- Lid of a delivery robot's tower. It holds a touch screen that a standing guest reads and taps, and keeps spilt drinks out. 3,000 a year.
- Datum: x rearward from the tower's middle, y sideways, z from the floor, in mm.
- Sits over a body of 462 x 394, corners R62, whose covers end at z 913. At most 1,100 high.
- Hangs on four 6 mm pegs that point inward at x ±125, z 903, with tips at y ±183.5.
- Two M4 screws come forward through the rear cover at y ±90, z 902; its inner seats lie at x 220.
- Screen: glass 256 x 164 x 1.6 with a 232 x 148 module behind it, long side across the robot. Glass and lid warm by 20 K.
- A 9.7 microphone capsule sits near the front edge.
- Aerials below reach z 927 at y −120.
- Must come off for service without tools inside the tower.

I mould the cap in ABS, 3 mm thick. The screen lies on a slope of 9.5 degrees that rises from the front edge, so a standing guest looks down on it and liquid runs off. Behind the ridge the crown falls to the rear; the top is at z 976.

The glass rests on a ledge all round, on foam tape 6 mm wide and 0.6 mm thick that holds and seals it. Over 20 K, ABS grows about 0.07 mm per metre and kelvin more than glass: 0.256 × 0.07 × 20 = 0.36 mm. The tape shears by half of that at each end, and the pocket leaves 0.5 mm each side. The ledge lies deeper by the tape, so the glass ends flush.

Four hooks with notches open to the rear slide 12 mm on to the pegs. Two ribbed tabs carry spring nuts for the rear screws, which stop the cap sliding back. Short ribs inside the rim line it up with the covers.

The microphone's 4 mm sound hole is open on the slope, 22 mm from the front edge, where a spilt drink runs over it and would wet a bare capsule. So a waterproof acoustic membrane, 9.7 mm across and 0.3 mm thick with an adhesive rim on both faces, is stuck to the socket's seat before the capsule goes in. The capsule, 4.5 mm high, then stands 0.8 mm out of its 4 mm socket, and a bead of glue all round holds it there. A drink gets no further than the membrane, 4 mm down; a drop that stays in the hole dulls the sound until it is dabbed out or dries.

CAD program (FreeCAD, mm):

```python
"""Top cap."""

import math
import FreeCAD as App
import Part
from FreeCAD import Vector

SIDES, FAR = (-1, 1), 500  # FAR lies beyond every piece
UP = Vector(0, 0, 1)
DOWN = Vector(0, 0, -1)
REAR = Vector(1, 0, 0)
ACROSS = Vector(0, 1, 0)
CLEAR = {3: 3.4, 4: 4.5, 5: 5.5, 6: 6.6, 8: 9, 10: 11}  # clearance holes by thread


def pair(x, y):
    """A point and its twin on the other side of the robot."""
    return [(x, side * y) for side in SIDES]


def four(x, y):
    return pair(-x, y) + pair(x, y)


LENGTH, WIDTH, CORNER_R = 462, 394, 62
SIDE_R, END_R = 3000, 2000
WALL = 3
RIB_T = 1.5
SEAM = 0.3
DRAFT = 0.5
CAP_Z = 913
RIM_Z = 940
TILT, RIDGE_X = 9.5, -20
FACET_IN, FACET_Z = -58, 978
CROWN = (105, 967)  # a point of the arc behind the ridge
GLASS, GLASS_T = (164, 256), 1.6
BOND_T = 0.6
MODULE = (148, 232, 6)
SCREEN_S, MIC_S = 122, 22  # up the slope from the front edge
SLOPE = App.Placement(Vector(-LENGTH / 2, 0, RIM_Z + 1), App.Rotation(ACROSS, -TILT))
SCREEN = App.Placement(SLOPE.multVec(Vector(SCREEN_S, 0, 0)), SLOPE.Rotation)
MIC = SLOPE.multVec(Vector(MIC_S, 0, 0))
MIC_D = 9.7
MIC_SEAT_Z = MIC.z - 4
CAP_PEGS, CAP_PEG_Z, CAP_HOOK, CAP_SLIDE = four(125, 185.5), 903, (22, 1.8), 12  # the cap slides aft on to these pegs
CAP_SCREW_Z, CAP_WELL_X, CAP_TAB, CAP_TAB_Z = 902, 220, (16, 2.2), 894  # and two screws from the rear keep it there
U_NUT = (10, 14)
U_NUT_T = 0.6
PEG_D = 6
REAR_SCREW_Y = 90


def tan(degrees):
    return math.tan(math.radians(degrees))


def plan_arcs():
    """Centre and angle of the plan's eight arcs, clockwise from the right side."""
    side, end = Vector(0, WIDTH / 2 - SIDE_R, 0), Vector(LENGTH / 2 - END_R, 0, 0)
    a, b, span = SIDE_R - CORNER_R, END_R - CORNER_R, (end - side).Length
    along = (end - side) * (1 / span)
    foot = (a * a - b * b + span * span) / (2 * span)
    corner = side + along * foot + Vector(along.y, -along.x, 0) * math.sqrt(a * a - foot * foot)
    side_turn, end_turn = math.degrees(math.asin(corner.x / a)), math.degrees(math.asin(corner.y / b))
    corner_turn = 90 - side_turn - end_turn
    half = [(side, 2 * side_turn), (corner, corner_turn), (end, 2 * end_turn), (Vector(corner.x, -corner.y, 0), corner_turn)]
    return half + [(centre * -1, turn) for centre, turn in half]


def round_plan(shape):
    """Carries a shape from the middle of the right side round the plan, arc by arc."""
    arcs = plan_arcs()
    centre, turn = arcs[0]
    shape = shape.rotated(centre, UP, turn / 2)
    for centre, turn in arcs:
        yield shape, centre, turn
        shape = shape.rotated(centre, DOWN, turn)


def plan(out, z=0):
    """The plan, offset outward by out."""
    edges = []
    for start, centre, turn in round_plan(Part.Vertex(0, WIDTH / 2 + out, z)):
        edges += start.revolve(centre, DOWN, turn).Edges
    return Part.Face(Part.Wire(edges))


def skin(*rows):
    """A solid whose outline runs round the plan through rows of (height, offset), with a blend radius in the rows between the ends."""
    points = [Vector(0, WIDTH / 2 + row[1], row[0]) for row in rows]
    edges, start = [], points[0]
    for i in range(1, len(rows) - 1):
        corner, r = points[i], rows[i][2]
        back = (points[i - 1] - corner).normalize()
        onward = (points[i + 1] - corner).normalize()
        half = back.getAngle(onward) / 2
        first = corner + back * (r / math.tan(half))
        last = corner + onward * (r / math.tan(half))
        crest = corner + (back + onward).normalize() * (r / math.sin(half) - r)
        edges += [Part.makeLine(start, first), Part.Arc(first, crest, last).toShape()]
        start = last
    edges.append(Part.makeLine(start, points[-1]))

    faces = [plan(row[1], row[0]) for row in (rows[0], rows[-1])]
    for outline, centre, turn in round_plan(Part.Wire(edges)):
        faces += outline.revolve(centre, DOWN, turn).Faces
    return Part.Solid(Part.Shell(faces))


def block(low, high):
    """The room between two heights."""
    return Part.makeBox(2 * FAR, 2 * FAR, high - low, Vector(-FAR, -FAR, low))


def rod(start, way, d, length, draft=0.0):
    """A round pin from start along way; with draft it grows on its way."""
    if draft:
        return Part.makeCone(d / 2, d / 2 + length * tan(draft), length, Vector(*start), way)
    return Part.makeCylinder(d / 2, length, Vector(*start), way)


def blade(point, along, size, before=0):
    """A rib or tab that grows by the draft on its way up into a wall. It has its size at point."""
    x, y, z = point
    length, width = size if along == REAR else size[::-1]
    ends = []
    for rise in (-before, 70):
        a, b = length / 2 + rise * tan(DRAFT), width / 2 + rise * tan(DRAFT)
        corners = [Vector(x + i * a, y + j * b, z + rise) for i, j in ((-1, -1), (1, -1), (1, 1), (-1, 1))]
        ends.append(Part.makePolygon(corners + corners[:1]))
    return Part.makeLoft(ends, True, True)


def cap_skin(wall=0.0):
    """A level rim, side facets, the screen's slope and a crown that falls to the rear."""
    front = Vector(-LENGTH / 2 - 10, 0, RIM_Z + 1 - 10 * tan(TILT) - wall)
    rear = Vector(LENGTH / 2 + 10, 0, RIM_Z - 2 - wall)
    ridge = Vector(RIDGE_X, 0, RIM_Z + 1 + (RIDGE_X + LENGTH / 2) * tan(TILT) - wall)
    lines = Part.makePolygon([ridge, front, Vector(front.x, 0, CAP_Z - 20), Vector(rear.x, 0, CAP_Z - 20), rear])
    crown = Part.Arc(rear, Vector(CROWN[0], 0, CROWN[1] - wall), ridge).toShape()
    side = Part.Face(Part.Wire(lines.Edges + [crown]))
    body = side.translated(Vector(0, -WIDTH, 0)).extrude(Vector(0, 2 * WIDTH, 0))
    body = body.makeFillet(100 - wall, [e for e in body.Edges if e.CenterOfMass.distanceToPoint(ridge) < 0.01])
    return body.common(skin((CAP_Z + SEAM - bool(wall), -wall), (RIM_Z - wall / 2, -0.7 - wall, 5 - wall), (FACET_Z - 1.15 * wall, FACET_IN)))


def screen_outline(size, depth, r=4):
    x, y = size[0] / 2 - r, size[1] / 2 - r
    arcs = [Part.makeCircle(r, Vector(i * x, j * y, 0), UP, 90 * k, 90 * k + 90)
            for k, (i, j) in enumerate(((1, 1), (-1, 1), (-1, -1), (1, -1)))]
    edges = []
    for k in range(4):
        edges += [Part.makeLine(arcs[k - 1].Vertexes[-1].Point, arcs[k].Vertexes[0].Point), arcs[k]]
    outline = Part.Face(Part.Wire(edges))
    outline.Placement = SCREEN * App.Placement(Vector(0, 0, -depth), App.Rotation())
    return outline


def cap_notches():
    """Notches, open and flared to the rear, by which the cap's hooks take the side shells' pegs."""
    half = (PEG_D + 0.3) / 2
    notches = []
    for x in [x for x, y in CAP_PEGS if y > 0]:
        points = [Vector(x + dx, -WIDTH, CAP_PEG_Z + dz) for dx, dz in (
            (-0.5, half), (4, half), (CAP_SLIDE, half + 2), (CAP_SLIDE, -half - 2), (4, -half), (-0.5, -half))]
        end = Part.Arc(points[-1], Vector(x - 0.5 - half, -WIDTH, CAP_PEG_Z), points[0]).toShape()
        notch = Part.Face(Part.Wire(Part.makePolygon(points).Edges + [end]))
        notches.append(notch.extrude(Vector(0, 2 * WIDTH, 0)))
    return notches


def cap_screw_holes():
    return [rod((CAP_WELL_X - 4, s * REAR_SCREW_Y, CAP_SCREW_Z), REAR, CLEAR[4], 50) for s in SIDES]


mid_skin = cap_skin(WALL / 2)
below = mid_skin.fuse(block(0, CAP_Z))
tab_x, tab_z = CAP_WELL_X - U_NUT_T - CAP_TAB[1] / 2, CAP_TAB_Z + U_NUT[1]

cap = cap_skin().cut(cap_skin(WALL))

# The ledge lies deeper by the screen's tape, and a pad under it keeps its thickness
pad = screen_outline((GLASS[0] + 2 * WALL, GLASS[1] + 2 * WALL), WALL + BOND_T, 4 + WALL)
cap = cap.fuse(pad.extrude(UP * (2 * BOND_T))).removeSplitter()
pocket = screen_outline((GLASS[0] + 1, GLASS[1] + 1), GLASS_T, 4.5)
pocket = pocket.translated(Vector(0, 0, -BOND_T / math.cos(math.radians(TILT))))
cap = cap.cut(pocket.extrude(UP * 5))
cap = cap.cut(screen_outline((MODULE[0] + 3, MODULE[1] + 2), 5, 1).extrude(UP * 10))

hooks = [blade((x - 3, y, CAP_TAB_Z), REAR, CAP_HOOK).common(below) for x, y in CAP_PEGS]
cap = cap.multiFuse(hooks).removeSplitter()
for _, y in pair(0, REAR_SCREW_Y):  # a tab between two ribs takes each screw's nut
    tab = [blade((tab_x, y, tab_z), ACROSS, CAP_TAB, U_NUT[1]).common(below)]
    tab += [blade((tab_x - 6, y + s * (CAP_TAB[0] - RIB_T) / 2, tab_z), REAR, (12, RIB_T), U_NUT[1]).common(below) for s in SIDES]
    cap = cap.multiFuse(tab).removeSplitter()
for tool in cap_notches() + cap_screw_holes():
    cap = cap.cut(tool)

# socket of the microphone; a waterproof membrane is stuck to its seat first
socket = rod((MIC.x, 0, MIC_SEAT_Z - 4), UP, MIC_D + 3.4, 20, DRAFT).common(mid_skin)
cap = cap.fuse(socket).removeSplitter()
cap = cap.cut(rod((MIC.x, 0, MIC_SEAT_Z), DOWN, MIC_D + 0.1, 5))
cap = cap.cut(rod((MIC.x, 0, -50), UP, 4, 1100))

# ribs that line the cap up inside the shells
upper = mid_skin.common(block(CAP_Z + SEAM, 1000))
lower = skin((CAP_Z - 7, -WALL - 1), (CAP_Z + 2, -WALL - 0.1))
for places, along in ((pair(LENGTH / 2 - 6, 70), REAR), (pair(0, WIDTH / 2 - 6), ACROSS)):
    for x, y in places:
        rib = blade((x, y, CAP_Z - 6), along, (14, RIB_T))
        cap = cap.multiFuse([rib.common(upper), rib.common(lower)]).removeSplitter()

result = cap
Part.show(result)
```
